A small camera drone of about 120 g stands on four separate legs, one under each diagonal arm. Datum: ground z = 0, u outward from the centre.

- Socket in the body: a through slot at u 42.7, 12.4 mm along the arm and 5.4 mm across at its upper rim, z 61.5; it widens 0.6° a side to its mouth at z 55.
- The leg goes in from below without tools or screws, and a user can pull it out by hand.
- A camera swings within 33 mm of the centre, below z 50: stay outside.
- The sole reaches at least 75 mm out and has at least 120 mm² for soft grass.
- In a 1 m drop one leg may land first (about 1.2 J). It may come out, but should not break.
- 400,000 a year.

Polypropylene suits a part that must bend, snap in and take knocks. The leg is a channel, open on its outer side, with 0.75 mm flanks. Its web grows from 0.75 mm to 2 mm toward the ankle. The mould opens along the arm, so the leg widens slightly outward, and the foot is cored from its heel.

Two blades, up to 1 mm thick, enter the socket and hook over its upper rim with 0.45 mm barbs. Each bends about 0.43 mm over 7 mm, a strain of 1.5 x 0.98 x 0.43 / 7² = 1.3 %, which polypropylene bears many times over. The barbs' undersides slope at 35°, so a firm pull or a bad landing draws the leg out.

The leg leaves the socket steeply and then curves outward, clear of the camera. The foot is a half cone 14.5 mm wide that reaches u 85.5, with about 150 mm² of sole. The drop is to be tested.

The model, in CadQuery:

```python
"""Leg."""

import math
import cadquery as cq

PIN_DRAFT = 0.6  # degrees a side, along the arm
SEAM_Z = 70
COLLAR_U = 42.7
COLLAR_Z = 55
SOCKET_L, SOCKET_W, SOCKET_TOP_Z = 12.4, 5.4, 61.5
MOULDED_PLAY = 0.2
LEG_OUTER = [(50.5, 55), (59.5, 44.5), (68.5, 30), (75.3, 15.5), (79.8, 4)]
LEG_INNER = [(35, 54.8), (37.3, 47.5), (43, 42.3), (51, 38.8), (58, 32.5), (64.5, 23), (70.8, 10.5), (73.6, 4)]
LEG_W, LEG_WALL, LEG_EDGE_R, LEG_GROOVE_R = 6.6, 0.75, 0.4, 2
LEG_WEB = [(0, 0.75), (0.5, 0.75), (0.8, 1.3), (1, 2)]  # share of its length, thickness; it grows toward the ankle
FOOT_W, FOOT_TOE_U, FOOT_RIM = 14.5, 85.5, 0.8
BARB, BARB_H, BARB_RAMP, BARB_BLADE_T = 0.45, 1.8, 35, 1
FOOT_POCKET = [(-0.5, 6, 0.8, 3.6, 3.2), (7.5, 3.4, 1, 1.8, 2.8)]  # from the heel; half width and z at its floor and its roof


def tan(degrees):
    return math.tan(math.radians(degrees))


def smooth(rows, x, column=1):
    """The value at x on a fair curve through the rows."""
    xs, ys = [row[0] for row in rows], [row[column] for row in rows]
    rates = [(ys[k + 1] - ys[k]) / (xs[k + 1] - xs[k]) for k in range(len(xs) - 1)]
    slopes = [rates[0], *(2 * p * q / (p + q) if p * q > 0 else 0 for p, q in zip(rates, rates[1:])), rates[-1]]
    x = min(max(x, xs[0]), xs[-1])
    k = min(sum(start <= x for start in xs) - 1, len(xs) - 2)
    h = xs[k + 1] - xs[k]
    t = (x - xs[k]) / h
    return (1 + 2 * t) * (1 - t) ** 2 * ys[k] + t * (1 - t) ** 2 * h * slopes[k] + t * t * (3 - 2 * t) * ys[k + 1] + t * t * (t - 1) * h * slopes[k + 1]


def wedge_plan(span, width0, width1):
    """A tall block that widens along x, the way in which the leg's mould opens."""
    return (
        cq.Workplane("XY", origin=(0, 0, -1))
        .polyline([(span[0], -width0 / 2), (span[1], -width1 / 2), (span[1], width1 / 2), (span[0], width0 / 2)])
        .close()
        .extrude(SEAM_Z)
    )


def leg_blank(less, profile):
    """The profile (u, z), as wide as the leg less that much a side."""
    span = (LEG_INNER[0][0] - 1, FOOT_TOE_U + 4)
    wedge = wedge_plan(span, LEG_W - 2 * less, LEG_W - 2 * less + 2 * (span[1] - span[0]) * tan(PIN_DRAFT))
    return profile.extrude(LEG_W, both=True).intersect(wedge)


def leg_channel():
    """The groove down the leg's outer side, round at its top."""
    inner = cq.Edge.makeSpline([cq.Vector(u, z, 0) for u, z in LEG_INNER])
    floor = [
        inner.positionAt(t) + inner.tangentAt(t).cross(cq.Vector(0, 0, -smooth(LEG_WEB, t)))
        for t in (0.02 + k * 0.0955 for k in range(11))
    ]
    floor.append(floor[-1] + inner.tangentAt(1) * 2)
    profile = (
        cq.Workplane("XZ")
        .spline([(p.x, p.y) for p in floor])
        .lineTo(FOOT_TOE_U, floor[-1].y - 0.3)
        .lineTo(FOOT_TOE_U, floor[0].y + 0.6)
        .close()
    )
    return (
        leg_blank(LEG_WALL, profile)
        .edges()
        .filter(lambda e: e.Length() > 40)
        .sort(lambda e: e.Center().z)[-2:]
        .fillet(LEG_GROOVE_R)
    )


def foot_pocket():
    """The foot is cored out from its heel."""
    sections = []
    for u, wide, floor, narrow, roof in FOOT_POCKET:
        x = LEG_INNER[-1][0] + u
        points = [(-wide, floor), (wide, floor), (narrow, roof), (-narrow, roof)]
        sections.append(cq.Wire.makePolygon([cq.Vector(x, y, z) for y, z in points], close=True))
    return cq.Solid.makeLoft(sections, True)


def foot():
    """The foot: a half cone, straight at the heel"""
    heel = heel_u - 0.3
    sections = []
    for z, half, toe in (
        (0, FOOT_W / 2, FOOT_TOE_U),
        (FOOT_RIM, FOOT_W / 2, FOOT_TOE_U),
        (ankle_z + 0.2, LEG_W / 2 + 0.7, LEG_OUTER[-1][0] + 0.7),
    ):
        start = toe - half + 0.2
        sections.append(
            cq.Workplane("XY", origin=(0, 0, z))
            .moveTo(start, half - 0.2)
            .lineTo(heel, half)
            .lineTo(heel, -half)
            .lineTo(start, 0.2 - half)
            .threePointArc((toe, 0), (start, half - 0.2))
            .wire()
            .val()
        )
    # The sole rises toward the toe by the draft
    below = (
        cq.Workplane("XZ")
        .polyline([(heel - 1, -tan(PIN_DRAFT)), (heel - 1, -2), (heel + 20, -2), (heel + 20, 20 * tan(PIN_DRAFT))])
        .close()
        .extrude(FOOT_W, both=True)
    )
    return cq.Workplane(obj=cq.Solid.makeLoft(sections, True)).cut(below)


ankle_z, heel_u = LEG_INNER[-1][1], LEG_INNER[-1][0]
profile = (
    cq.Workplane("XZ")
    .spline(LEG_OUTER)
    .lineTo(*LEG_INNER[-1])
    .spline(LEG_INNER[::-1])
    .close()
)
leg = (
    leg_blank(0, profile)
    .edges()
    .filter(lambda e: e.Length() > 40 and e.Center().y < -1)
    .sort(lambda e: e.Center().x)[-1:]
    .fillet(LEG_EDGE_R)
    .cut(leg_channel())
    .union(foot())
    .cut(cq.Workplane(obj=foot_pocket()))
)

# Two barbed blades snap into the socket. The barbs slope well over the angle of friction, so that a leg pulls out by hand
for side in (-1, 1):
    sections = []
    for way in (-1, 1):
        slack = (1 - way) / 2 * SOCKET_L * tan(PIN_DRAFT)
        out, inside, catch = SOCKET_W / 2 - 0.02 - slack, SOCKET_W / 2 - BARB_BLADE_T + slack, SOCKET_TOP_Z + 0.05 + slack
        crest, tip = catch + BARB * tan(BARB_RAMP), catch + BARB_H - 2 * slack
        outline = [(inside, COLLAR_Z - 0.5), (out, COLLAR_Z - 0.5), (out, catch), (out + BARB, crest), (out + BARB, crest + 0.2), (out - 0.2, tip), (inside, tip)]
        x = COLLAR_U + way * (SOCKET_L - MOULDED_PLAY) / 2
        sections.append(cq.Wire.makePolygon([cq.Vector(x, side * y, z) for y, z in outline[::side]], close=True))
    leg = leg.union(cq.Workplane(obj=cq.Solid.makeLoft(sections, True)))

result = leg
```
